A small gearbox needs the wheel that a worm drives. The wheel passes its torque to a bronze pinion on the same axis.

Heights are from the worm's axis.
- Worm: single start, module 1, 20 degrees, right-handed, pitch diameter 6.3 mm, lead angle 9.13 degrees, brass. Centre distance is 21.38 mm.
- Reduction: 36 : 1.
- Pinion: 11 teeth, 13.7 mm over the tips and 9.2 mm at the roots, reaching from -10.5 to +0.5 mm. The wheel must be fixed to it for good.
- Steel pin through both, 5 mm across; the pinion is the bearing.
- The output gear lies below -3.3 mm, and a boss of the lid begins at +2.7 mm. The case leaves a radius of 19.9 mm.
- Torque: 0.48 N m at peak, both ways, at about 290 rpm.
- Grease; quiet running is wanted.
- Two per robot, so 100,000 a year.

Acetal runs quietly on brass and wears little in grease. The blank is moulded straight over the pinion's end, whose teeth key it over 3 mm. The peak torque puts 87 N on them, or about 1.2 MPa on their flanks, so neither glue nor a press fit is needed. Another 2 mm of hub closes over the pinion's end.

The 36 teeth are hobbed afterwards at the worm's lead angle. They then run true to the pinion's bore, whatever the moulding shrinkage. At the teeth, 0.48 N m / 18.2 mm = 26 N, which a 5 mm face carries easily.

Rim and hub are joined by a 2.4 mm web, open to one side, so that no section is thick enough to sink much. The rim keeps at least 1.7 mm under the tooth roots. The wheel's own bore is 5.6 mm, clear of the pin, so only the bronze bears on it.

The part in build123d (millimetres):

```python
"""Worm wheel, about its own axis. The worm's axis, from which the brief gives heights, lies at z = 44 (CASE_SPLIT)."""

import math
from functools import cache
from build123d import *

GEAR_M = 1
PINION_TEETH = 11
PINION_SHIFT = 0.35
WORM_M, WORM_PITCH_D, WHEEL_TEETH = 1, 6.3, 36
BACKLASH = 0.15
LEAD_ANGLE = math.degrees(math.asin(WORM_M / WORM_PITCH_D))
WHEEL_PITCH_D = WHEEL_TEETH * WORM_M / math.cos(math.radians(LEAD_ANGLE))
LAY_ANGLE = 38
CASE_SPLIT = 44
PINION_Z, PINION_L, WHEEL_W = 33.5, 11, 5
PIN_D = 5


def slab(outline, z0, z1):
    """A straight extrusion of an outline between two heights."""
    return Compound([Solid.extrude(face, (0, 0, z1 - z0)).moved(Pos(Z=z0)) for face in outline.faces()])


def pins(spots, d, z0, z1):
    """Plain cylinders, for holes."""
    return [Solid.make_cylinder(d / 2, abs(z1 - z0), Plane((x, y, min(z0, z1)))) for x, y in spots]


def turned(*profile):
    """A solid of revolution about z from (radius, z) corners."""
    return Solid.revolve(Face(Wire.make_polygon([(r, 0, z) for r, z in profile])), 360, Axis.Z)


def gear_outline(module, teeth, shift=0, helix=0):
    """Involute teeth at 20 degrees, one of them on +x."""
    slant = math.cos(math.radians(helix))
    pitch, pressure = module * teeth / 2 / slant, math.atan(math.tan(math.radians(20)) / slant)
    base, tip, root = pitch * math.cos(pressure), pitch + module * (1 + shift), pitch - module * (1.25 - shift)
    involute = lambda a: math.tan(a) - a
    half = (math.pi / 2 + 2 * shift * math.tan(math.radians(20))) / teeth - BACKLASH / 2 / pitch / 2 + involute(pressure)
    low = max(base, root)
    flank = [(r, half - involute(math.acos(min(base / r, 1)))) for r in (low + (tip - low) * k / 4 for k in range(5))]
    flank = [(root, flank[0][1])] * (root < base - 0.05) + flank
    at = lambda r, a: Vector(r * math.cos(a), r * math.sin(a))
    edges = []
    for k in range(teeth):
        middle, step = k * math.tau / teeth, math.tau / teeth
        rising, falling = [at(r, middle - a) for r, a in flank], [at(r, middle + a) for r, a in flank[::-1]]
        edges += [Edge.make_spline(rising), Edge.make_line(rising[-1], falling[0]), Edge.make_spline(falling),
                  Edge.make_line(falling[-1], at(flank[0][0], middle + step - flank[0][1]))]
    return Face(Wire(edges))


@cache
def pinion_outline():
    return gear_outline(GEAR_M, PINION_TEETH, PINION_SHIFT).rotate(Axis.Z, LAY_ANGLE + 180)


def worm_wheel_blank():
    """The wheel as it is moulded over the pinion's end, before it is hobbed."""
    low, high, tip = CASE_SPLIT - WHEEL_W / 2, CASE_SPLIT + WHEEL_W / 2, WHEEL_PITCH_D / 2 + WORM_M
    bore = PIN_D / 2 + 0.3
    with BuildPart() as blank:
        add(turned((bore, low), (tip, low), (tip - 0.05, high), (tip - 4, high), (tip - 4.2, low + 2.4), (8.8, low + 2.4), (8.6, high), (bore, high)))
        add(slab(pinion_outline(), low, PINION_Z + PINION_L), mode=Mode.SUBTRACT)
    return blank.part


def make_worm_wheel():
    twist = math.degrees(WHEEL_W * math.tan(math.radians(LEAD_ANGLE)) / (WHEEL_PITCH_D / 2))
    teeth, low = gear_outline(WORM_M, WHEEL_TEETH, helix=LEAD_ANGLE), CASE_SPLIT - WHEEL_W / 2
    with BuildPart() as wheel:
        loft([teeth.moved(Location((0, 0, low + k * WHEEL_W), (0, 0, (k - 0.5) * twist))) for k in (0, 1)], ruled=True)
        add(pins([(0, 0)], WHEEL_PITCH_D - 5, low, low + WHEEL_W), mode=Mode.SUBTRACT)
        add(worm_wheel_blank() & pins([(0, 0)], WHEEL_PITCH_D - 5, low, low + WHEEL_W)[0])
    return wheel.part


result = make_worm_wheel() if callable(make_worm_wheel) else make_worm_wheel
```
